At 24 places in a turn, this wheel sets a dividing head's spindle to within 1 arcminute; it works in an oily housing, and 1,000 are needed a year. Measured rearward from the 52 mm large end of the spindle's 1:5 taper, an M45 lock nut tightened to 150 N m bears at 22 mm, an 8 mm key, 90° from the plunger with the spindle at zero, sets the angle, its top 27.5 mm from the axis, and an 80 mm adjusting nut lies from -10 to -1 mm. At 5 mm a radial 18 mm plunger enters with a wedge 7 mm wide at 56 mm radius, 7.5° a side, its tip at 51.5 mm; a drive pawl pushes with 500 N at 54 mm radius between -3 and 8 mm, a holding pawl works between -13 and -1 mm, and behind 8.5 mm a 76 mm bore is free, narrowing to 67 mm at 16.5 mm.

One arcminute at 54 mm radius is 0.016 mm, so the notch flanks must stay accurate. I turn the wheel in 16MnCr5, mill the notches, case harden it to 60 HRC and grind flanks and taper afterwards.

The 24 notches are 7 mm wide at the 112 mm rim. Their flanks run straight to 50 mm radius, 1.5 mm below the wedge's tip, and end in a round root. The wedge therefore never seats on the bottom.

The rim is 18 mm wide, so that both pawls and the plunger find flank to bear on. A dish 82 mm across and 10 mm deep clears the adjusting nut by 1 mm. Behind the rim, a 64 mm hub lengthens the taper to 22 mm.

The nut pulls about 18 kN, so the taper holds 18 x 0.15 x 24.9 / (0.10 + 0.15) = 270 N m. The pawl needs 500 N x 54 mm = 27 N m, and the key carries none of it.

The part in CadQuery (millimetres):

```python
"""Index wheel.

z runs forward from the rim's rear face, so the taper's large end lies at z = 8.
The stations named _Y run rearward instead, and have that end at 75.
"""

from math import radians, tan
import cadquery as cq

BOSS_Y = 62
SEAT_D, SEAT_TAPER = 52, 0.2  # 1:5 taper that centres and grips the index wheel
WASHER = (70.1, 80, 3)
DRIVE_KEY, KEY_FLOOR, KEY_CLEAR = (20, 8, 7), 20.5, 0.3  # DIN 6885; a small size, since the taper carries the torque
NOTCHES, WHEEL_R, WHEEL_WIDTH, WHEEL_HUB = 24, 56, 18, (64, 14)
DISH, DISH_FILLET = (82, 10), 1  # room for the adjusting nut
NOTCH_WIDTH, FLANK, NOTCH_ROOT = 7, 7.5, 50


def flank(radius):
    """Half the width of a notch, and of the plunger's wedge."""
    return NOTCH_WIDTH / 2 - (WHEEL_R - radius) * tan(radians(FLANK))


WHEEL_Y = BOSS_Y + WASHER[2]
TAPER_Y = WHEEL_Y + DISH[1]
NUT_Y = WHEEL_Y + WHEEL_WIDTH + WHEEL_HUB[1]
KEYWAY_R = KEY_FLOOR + DRIVE_KEY[2] + KEY_CLEAR


def seat_r(y):
    return (SEAT_D - SEAT_TAPER * (y - TAPER_Y)) / 2


notch = (
    cq.Workplane("XY")
    .moveTo(NOTCH_ROOT, -flank(NOTCH_ROOT))
    .lineTo(WHEEL_R + 1, -flank(WHEEL_R + 1))
    .lineTo(WHEEL_R + 1, flank(WHEEL_R + 1))
    .lineTo(NOTCH_ROOT, flank(NOTCH_ROOT))
    .tangentArcPoint((NOTCH_ROOT, -flank(NOTCH_ROOT)), relative=False)
    .close()
    .extrude(WHEEL_WIDTH)
)
notches = cq.Workplane("XY").polarArray(0, 0, 360, NOTCHES).eachpoint(lambda loc: notch.val().moved(loc))

dish = (
    cq.Workplane("XY", origin=(0, 0, WHEEL_WIDTH - DISH[1]))
    .circle(DISH[0] / 2)
    .extrude(DISH[1])
    .faces("<Z")
    .edges()
    .fillet(DISH_FILLET)
)
seat = cq.Workplane(
    obj=cq.Solid.makeCone(seat_r(NUT_Y), seat_r(TAPER_Y), NUT_Y - TAPER_Y, pnt=cq.Vector(0, 0, -WHEEL_HUB[1]))
)
keyway = cq.Workplane("XY").box(DRIVE_KEY[1], KEYWAY_R, 3 * WHEEL_WIDTH, centered=(True, False, True))

wheel = (
    cq.Workplane("XY")
    .circle(WHEEL_R)
    .extrude(WHEEL_WIDTH)
    .cut(notches)
    .union(cq.Workplane("XY").circle(WHEEL_HUB[0] / 2).extrude(-WHEEL_HUB[1]))
    .cut(dish)
    .cut(seat)
    .cut(keyway)
)

result = wheel
```
